We want a corkscrew's long lever to stay at any angle it is put, with about 2 N at its toe, 66 mm out, and no fitter setting the friction by feel.

This part does the clamping. The stack is a 4.9 mm core with a 4.1 mm hole, a 1 mm ear on each side with a 4.2 mm hole, and on one ear a disc spring (8 x 4.2 x 0.4 mm, 0.2 mm cone, 210 N when pressed 0.15 mm).

A 2.55 mm rivet must run through the middle. It carries a second lever that turns free, whose ears begin 4.65 mm from the core's mid-plane. That lever can bring up to 350 N. On the side without the disc, a wire spring loops round the pin at 2.8 mm inside radius. Wine gets in. 50,000 a year.

The disc spring sets the force, so this part only has to hold it at the right height. Pressed by 0.15 mm it gives 210 N; with friction of 0.15 on two faces at about 3 mm radius, that makes 190 N mm, or nearly 3 N at the toe. That is over 40% more than the 2 N wanted. So the tail's underside lies 3.95 mm from the core's mid-plane, not 3.9 mm: pressed by 0.1 mm the disc gives about 147 N, which makes 132 N mm, or 2 N at the toe.

It is a hollow rivet of 304 stainless, 4.05 mm outside with a 2.65 mm bore, so the second lever's rivet passes through without being clamped. The head is 5.2 mm across, which fits inside the wire spring's loop. The tail is rolled over the disc to the same diameter.

Finished, it reaches 4.55 mm to each side and leaves 0.1 mm to the outer ears, so the free lever stays free. The core's two 1.2 mm plates bear on it at 350 / (4.05 × 2.4) = 36 MPa. It is cold headed and pierced; 304 is soft enough to roll.

CAD program (FreeCAD, mm):

```python
"""Lever bush."""

import FreeCAD as App
import Part
from FreeCAD import Vector

SPRING_T = 2.5
LINER_T = 1.2
CORE = SPRING_T / 2 + LINER_T
BUSH_HOLE = 4.1
PIN_HOLE = 2.6
PIN_PLAY = 0.05
BUSH = BUSH_HOLE - PIN_PLAY
PIN = PIN_HOLE - PIN_PLAY
EYE_PLAY = 0.1
SHEET = 1
EAR_GAP, END_PLAY = 1.2, 0.1  # between the inner and the outer ears
FLANGE_D, FLANGE_Z = 5.2, CORE + SHEET + EAR_GAP - END_PLAY
DISC_T = 0.4
DISC_CONE = 0.2
DISC_TRAVEL = 0.1  # about 147 N, for 2 N at the toe
BUSH_BORE, DISC_TOP = PIN + EYE_PLAY, CORE + SHEET + DISC_T + DISC_CONE - DISC_TRAVEL

head = Part.makeCylinder(FLANGE_D / 2, FLANGE_Z - CORE - SHEET, Vector(0, 0, -FLANGE_Z))
barrel = Part.makeCylinder(BUSH / 2, DISC_TOP + CORE + SHEET, Vector(0, 0, -CORE - SHEET))
flange = Part.makeCylinder(FLANGE_D / 2, FLANGE_Z - DISC_TOP, Vector(0, 0, DISC_TOP))
bore = Part.makeCylinder(BUSH_BORE / 2, 2 * FLANGE_Z + 2, Vector(0, 0, -FLANGE_Z - 1))

bush = barrel.multiFuse([head, flange]).cut(bore).removeSplitter()

result = bush
Part.show(result)
```
